The lid closes the belt drive of a drill press from above. Datum: middle of the tray's underside, z up.

- Tray rim: 508 x 206 over its lip, top at z = 33, with gently bowed sides and ends. The lid rests on it and must keep fingers and chips out.
- Spindle pulley: 127 across at x = -175, y = 0. The spindle's end stands at z = 86.
- Motor pulley: 111 across. Its axis swings out to x = 187, y = 34 as the belt wears.
- Two hinges on the +y side at x = ±80, their axis at y = 110.5, z = 31.
- An M6 screw shuts it from the -y side at x = 5, z = 45.
- A small switch striker is fixed inside.
- It is opened by hand at each speed change.
- 5,000 a year.

Steel sheet, 1 mm thick, drawn in one piece, leaves no seams or corner gaps, and 5,000 a year carry the dies. DC01 draws well and takes hinges and striker by welding before it is coated.

The wall follows the tray's plan, 502 x 200. At its foot it steps out by 6 and turns down to z = 28, so it rests on the tray's rim and overlaps it by 5 mm, with 2 mm to spare all round.

The top lies at z = 88, which alone would leave 1 mm over the spindle. A crown raised by 2.5 makes that 3.5 mm and stiffens the large flat panel. With the motor swung fully out, its pulley still clears the wall by nearly 4 mm.

Hands grip the lower rim, so both its trimmed edges are broken by 0.3. One 7 mm hole passes the screw.

The model, in build123d:

```python
"""Lid."""

import math
from build123d import *

COVER_T = 1
COVER_L, COVER_W, COVER_END_W, COVER_CORNER = 502, 200, 174, 24  # the width leaves the motor pulley room for the take-up
COVER_STRAIGHT = 0.6 * COVER_L
COVER_SIDE_R = 600
COVER_END_R = 500
LID_R = 11
CROWN_INSET = 20
TRAY_H = 33
LID_TOP = 88
LID_CROWN = 2.5
LID_LIP = 6
LID_LOW = 28
LID_SCREW_X, LID_SCREW_Z, LID_HOLE = 5, 45, 7
LID_BREAK = 0.3  # on both edges of its trimmed rim
CUT = Mode.SUBTRACT
Y = Vector(0, 1, 0)
Z = Vector(0, 0, 1)


def tan(angle):
    return math.tan(math.radians(angle))


def outline(corners, plane=Plane.XY, grow=0):
    """A closed sketch through corners (u, v) or (u, v, radius), grown all round if asked."""
    points, ends = [Vector(c[0], c[1]) for c in corners], []
    for k, corner in enumerate(corners):
        p = points[k]
        a, b = (points[k - 1] - p).normalized(), (points[(k + 1) % len(points)] - p).normalized()
        if len(corner) == 2:
            ends.append((p, None, p))
        else:
            r, half = corner[2], math.acos(a.dot(b)) / 2
            ends.append((p + a * (r / math.tan(half)), p + (a + b).normalized() * (r / math.sin(half) - r), p + b * (r / math.tan(half))))
    with BuildSketch(plane) as sketch:
        with BuildLine():
            for (start, middle, end), following in zip(ends, ends[1:] + ends[:1]):
                if middle is not None:
                    ThreePointArc(start, middle, end)
                if (following[0] - end).length > 1e-5:
                    Line(end, following[0])
        make_face()
        if grow:
            offset(amount=grow, kind=Kind.INTERSECTION)
    return sketch.sketch


def prism(corners, plane, length, taper=0, mode=Mode.ADD, grow=0, both=False):
    """Extrudes an outline along its plane's normal, or against it if the length is negative."""
    return extrude(outline(corners, plane, grow), abs(length), dir=plane.z_dir * math.copysign(1, length), taper=taper, both=both, mode=mode)


def turned(profile, at=(0, 0, 0), way=Z, mode=Mode.ADD):
    """Revolves a profile of (r, z) or (r, z, radius) about an axis."""
    frame = Plane(origin=at, z_dir=way)
    return revolve(outline(profile, Plane(frame.origin, frame.x_dir, -frame.y_dir)), Axis(at, way), mode=mode)


def boss(at, way, d, length, taper=0, mode=Mode.ADD):
    turned([(0, 0), (d / 2, 0), (d / 2 - length * tan(taper), length), (0, length)], at, way, mode)


def bore(at, way, d, depth):
    boss(at, way, d, depth, mode=CUT)


def cover_plan():
    x, y, end, straight = COVER_L / 2, COVER_W / 2, COVER_END_W / 2, COVER_STRAIGHT / 2
    half = [(straight, -y, COVER_SIDE_R), (x - 5, -end, COVER_CORNER), (x + 1, 0, COVER_END_R), (x - 5, end, COVER_CORNER), (straight, y, COVER_SIDE_R)]
    return half + [(-u, -v, r) for u, v, r in half]


def cover_wall(section):
    """Sweeps a section, given as (outward, z), round the cover's plan."""
    rim = outline(cover_plan()).face().outer_wire()
    start, along = rim @ 0, rim % 0
    out = along.cross(Z) * math.copysign(1, along.cross(Z).dot(start))
    sweep(outline(section, Plane(start, out, out.cross(Z))), rim)


def drawn_lid():
    t, r, crown = COVER_T, LID_R, CROWN_INSET
    with BuildPart() as lid:
        cover_wall([(-r - 2, LID_TOP), (0, LID_TOP, r), (0, TRAY_H + t, 2), (LID_LIP, TRAY_H + t, 2 + t), (LID_LIP, LID_LOW), (LID_LIP - t, LID_LOW), (LID_LIP - t, TRAY_H, 2), (-t, TRAY_H, 2 + t),
                    (-t, LID_TOP - t, r - t), (-r - 2, LID_TOP - t)])
        prism(cover_plan(), Plane.XY.offset(LID_TOP - t), t, grow=-r - 1)
        prism(cover_plan(), Plane.XY.offset(LID_TOP), LID_CROWN, 55, grow=-crown)
        prism(cover_plan(), Plane.XY.offset(LID_TOP - t), LID_CROWN, 55, CUT, grow=-crown - 0.3)
    return lid.part


with BuildPart() as lid:
    add(drawn_lid())
    chamfer(lid.edges().group_by(Axis.Z)[0], LID_BREAK)
    bore((LID_SCREW_X, -COVER_W / 2, LID_SCREW_Z), Y, LID_HOLE, COVER_T)

result = lid.part
```
